- Job: the upper skin of a lunar rover, from nose to tail. It keeps dust out and carries a radiator plate.
- Datum: x back from the front axle, y from the centre plane, z above ground.
- Radiator: x 240 to 832, y ±176, underside at z = 487. Six M4 screws at x = 325, 525 and 790, y = ±141, pass through into aluminium bulkheads. Two M3 screws at x = 545, y = ±140, tie the plate to the skin.
- Units under the radiator need an opening of at least x 340 to 590, y ±95.
- A 23 mm wide switch tower and deck sockets come up at x = 866, within y ±115. The tail's shelf, which carries them, takes two 3.5 mm screws through the skin at x = 866, y = ±140.
- A ramp stands at x = 206, y = 0 and ±125, on a slope from (x, z) = (181, 501) to (223, 487); deck pillars at x = 872 and 915, y = ±172.
- Side pods reach y = ±259 from x = 520 to 940, and the top of that face rises from z = 455 to 463 on the way; roof them to within 6 mm of that face.
- −40 to +60 °C, vacuum. Two a year; tooling must be cheap.

Two large skins a year justify one simple tool, so the shell is PC sheet, vacuum formed over a raised form and routed. The wall is 2.5 mm. The shoulders fall away outward at both sides, which lets the shell lift off the tool and roofs the pods. The edges where the ramp's slope meets the curved hood are rounded 5 mm.

The top is flat at z = 487 for the radiator. The opening under it is 505 × 252 mm, which leaves a 50 mm border at each side for the plate to lie on. A 30 × 240 mm slot passes the tower and sockets.

PC grows about 45 millionths per kelvin more than the aluminium bulkheads. Over the 265 mm from the middle to the rear one, 100 K makes 1.2 mm. So the middle screw holes are 5 mm and locate the shell, while the front and rear ones are 7.5 mm and give an M4 screw 1.75 mm each way.

The model, in FreeCAD:

```python
"""Top shell."""

from math import atan2, cos, degrees, hypot, radians, sin

import FreeCAD as App
import Part
from FreeCAD import Vector

LEFT, RIGHT = -1, 1
SIDES = (LEFT, RIGHT)
BULKHEAD_X = (325, 525, 790)
SHELL_WALL = 2.5
SHELL_TOP = 487
SHELL_EDGE = 5
HOOD = [  # x, crown height, then y and z of the hump's edge, the shoulder line and the outer edge
    (-72, 405, 28, 404.5, 43, 404, 56, 403), (-33, 423, 60, 422, 82, 420, 118, 414), (31, 451, 104, 449, 126, 443, 176, 423.5),
    (95, 475, 138, 473, 153, 466, 209, 432.5), (181, 501, 165, 499, 177, 481, 228, 442.5), (247, 519, 175, 517.5, 186, 487, 237, 448.5),
    (307, 531, 178, 530, 187, 490, 244, 453), (386, 532, 178, 531, 187, 490, 251, 457.5), (522, 532, 178, 531, 187, 490, 258, 462),
    (719, 532, 178, 531, 187, 490, 260, 466), (935, 532, 178, 531, 187, 490, 260, 469.5), (1044, 532, 178, 531, 187, 490, 260, 471)]
NOSE_TIP, TAIL_TIP = -64, 1029
TAIL_PLAN = [(900, 260), (945, 254), (985, 212), (1024, 180)]
RAMP_SEAM = ((181, 501), (223, SHELL_TOP))
RAMP_SCREWS = [(206, y) for y in (-125, 0, 125)]
SHELL_OPENING = (305, 810, 126)  # under the radiator
SHELL_HOLES = (7.5, 5, 7.5)  # the middle bulkhead's screws locate the shell; it grows past the others
SHELL_TIES = [(545, s * 140) for s in SIDES]  # they keep the radiator in place while the top is off
SHELF_X = 866
SHELF_SLOT = (15, 120)
SHELF_SCREW_Y = 140
DECK_Y = 178
PILLAR_T, PILLAR_FEET = 12, (872, 915)
RADIATOR_SCREW_Y = (-141, 141)


def polar(centre, r, angle):
    return centre[0] + r * cos(radians(angle)), centre[1] + r * sin(radians(angle))


def bearing_of(a, b):
    return degrees(atan2(b[1] - a[1], b[0] - a[0]))


def between(rows, x):
    """A table read on straight lines."""
    k = min(max(sum(r[0] <= x for r in rows), 1), len(rows) - 1)
    a, b = rows[k - 1], rows[k]
    return a[1] + (b[1] - a[1]) * (x - a[0]) / (b[0] - a[0])


def faired(rows, x):
    """A table's row at x, on smooth curves that never overshoot."""
    steps = [b[0] - a[0] for a, b in zip(rows, rows[1:])]
    rates = [[(v - u) / h for u, v in zip(a, b)] for a, b, h in zip(rows, rows[1:], steps)]
    slopes = [rates[0], *([2 * p * q / (p + q) if p * q > 0 else 0 for p, q in zip(a, b)] for a, b in zip(rates, rates[1:])), rates[-1]]
    k = min(max(sum(r[0] <= x for r in rows), 1), len(steps)) - 1
    t, h = (x - rows[k][0]) / steps[k], steps[k]
    return [(1 + 2 * t) * (1 - t) ** 2 * a + t * (1 - t) ** 2 * h * p + t * t * (3 - 2 * t) * b + t * t * (t - 1) * h * q
            for a, b, p, q in zip(rows[k], rows[k + 1], slopes[k], slopes[k + 1])]


def stations(rows, count):
    return [faired(rows, rows[0][0] + (rows[-1][0] - rows[0][0]) * k / (count - 1)) for k in range(count)]


def neighbours(rows):
    return zip([rows[-1], *rows[:-1]], rows, [*rows[1:], rows[0]])


def outline(points):
    """A closed wire through corners."""
    return Part.Wire([Part.makeLine(a, b) for a, b in zip(points, points[1:] + points[:1])])


def inset(rows, by):
    """The corners of an anticlockwise outline, moved in by one size."""
    moved = []
    for a, b, c in neighbours(rows):
        a, b, c = Vector(*a, 0), Vector(*b, 0), Vector(*c, 0)
        u, v = (b - a).normalize(), (c - b).normalize()
        turn = u.cross(v).z
        p = b + ((v - u) * (by / turn) if abs(turn) > 1e-6 else Vector(-u.y, u.x, 0) * by)
        moved.append((p.x, p.y))
    return moved


def both_sides(half):
    """A section from its right half, listed upward."""
    return half + [(-y, z) for y, z in half[::-1] if y]


def lofted(sections):
    """A solid along x through sections (x, corners in y and z)."""
    wires = [outline([Vector(x, y, z) for y, z in points]) for x, points in sections]
    return Part.makeLoft(wires, True, False, False, 8)


def across(rows, y0=-400, y1=400):
    """A side outline (x, z), drawn out from y0 to y1."""
    return Part.Face(outline([Vector(x, y0, z) for x, z in rows])).extrude(Vector(0, y1 - y0, 0))


def window(x0, x1, y0, y1, r, z0, z1):
    box = Part.makeBox(x1 - x0, y1 - y0, z1 - z0, Vector(x0, y0, z0))
    corners = [e for e in box.Edges if abs(e.CenterOfMass.z - (z0 + z1) / 2) < 1e-3]
    return box.makeFillet(r, corners)


def hood(wall=0):
    """The upper body, from the nose over the hump to the tail, less a wall."""
    sections = []
    for x, crown, y1, z1, y2, z2, y3, z3 in stations(HOOD, 32):
        skirt, rise = polar((y3, z3), 14, bearing_of((y2, z2), (y3, z3))), 1.3 * (faired(HOOD, x + 1)[1] - crown)  # the shoulders rise faster than the crown
        sections.append((x, inset(both_sides([(skirt[0] + 4, 385), skirt, (y2, z2), (y1, z1), (0, crown)]), wall * hypot(1, rise))))
    return lofted(sections)


def shell_form(wall=0):
    """What lies under the top shell's outer face, less a wall."""
    (x0, z0), (x1, z1) = RAMP_SEAM
    above = across(inset([(2 * x0 - x1, 2 * z0 - z1), (x1, z1), (1100, z1), (1100, 600), (2 * x0 - x1, 600)], -wall))
    form = hood(wall).cut(above)
    # round the ramp's edges, but not its seam with the flat top
    ramp = next(f for f in form.Faces if isinstance(f.Surface, Part.Plane) and 0.5 < f.normalAt(0, 0).z < 0.99)
    return form.makeFillet(SHELL_EDGE - wall, [e for e in ramp.Edges if e.CenterOfMass.x < x1 - 1])


def shell_plan():
    edge = [(x, faired(HOOD, x)[6]) for x in (-58, -45, -25, 0, 31, 62, 95, 135, 181, 247, 307, 386, 522, 719)] + TAIL_PLAN
    sides = []
    for s in SIDES:
        curve = Part.BSplineCurve()
        curve.interpolate([Vector(x, s * y, 0) for x, y in edge])
        sides.append(curve.toShape())
    (xn, yn), (xt, yt) = edge[0], edge[-1]
    nose = Part.Arc(Vector(xn, -yn, 0), Vector(NOSE_TIP, 0, 0), Vector(xn, yn, 0)).toShape()
    tip = Vector(TAIL_TIP, 0, 0)
    tail = [Part.makeLine(Vector(xt, -yt, 0), tip), Part.makeLine(tip, Vector(xt, yt, 0))]
    return Part.Face(Part.Wire([sides[0], *tail, sides[1], nose]))


SEAM_SLOPE = bearing_of(*RAMP_SEAM)
SEAM_NORMAL = Vector(-sin(radians(SEAM_SLOPE)), 0, cos(radians(SEAM_SLOPE)))
RAMP_FEET = [Vector(x, y, between(RAMP_SEAM, x)) for x, y in RAMP_SCREWS]
PILLAR_SCREWS = [(x, s * (DECK_Y - PILLAR_T / 2)) for s in SIDES for x in PILLAR_FEET]
SHELF_SCREWS = [(SHELF_X, s * SHELF_SCREW_Y) for s in SIDES]
SHELL_DRILLED = [(p, 4) for p in PILLAR_SCREWS] + [(p, 5) for p in SHELF_SCREWS] + [(p, 4.5) for p in SHELL_TIES] + [((x, y), d) for x, d in zip(BULKHEAD_X, SHELL_HOLES) for y in RADIATOR_SCREW_Y]


def shelf_slot(z0, z1):
    return window(SHELF_X - SHELF_SLOT[0], SHELF_X + SHELF_SLOT[0], -SHELF_SLOT[1], SHELF_SLOT[1], 6, z0, z1)


shell = shell_form().cut(shell_form(SHELL_WALL))
plan = shell_plan()
plan.translate(Vector(0, 0, 395))
shell = shell.common(plan.extrude(Vector(0, 0, 520 - 395)))
x0, x1, y = SHELL_OPENING
shell = shell.cut(window(x0, x1, -y, y, 10, 470, 520))
shell = shell.cut(shelf_slot(480, 490))
for place, d in SHELL_DRILLED:
    shell = shell.cut(Part.makeCylinder(d / 2, 10, Vector(*place, 480)))
for foot in RAMP_FEET:
    shell = shell.cut(Part.makeCylinder(4 / 2, 6, foot + SEAM_NORMAL, SEAM_NORMAL * -1))

result = shell
Part.show(result)
```
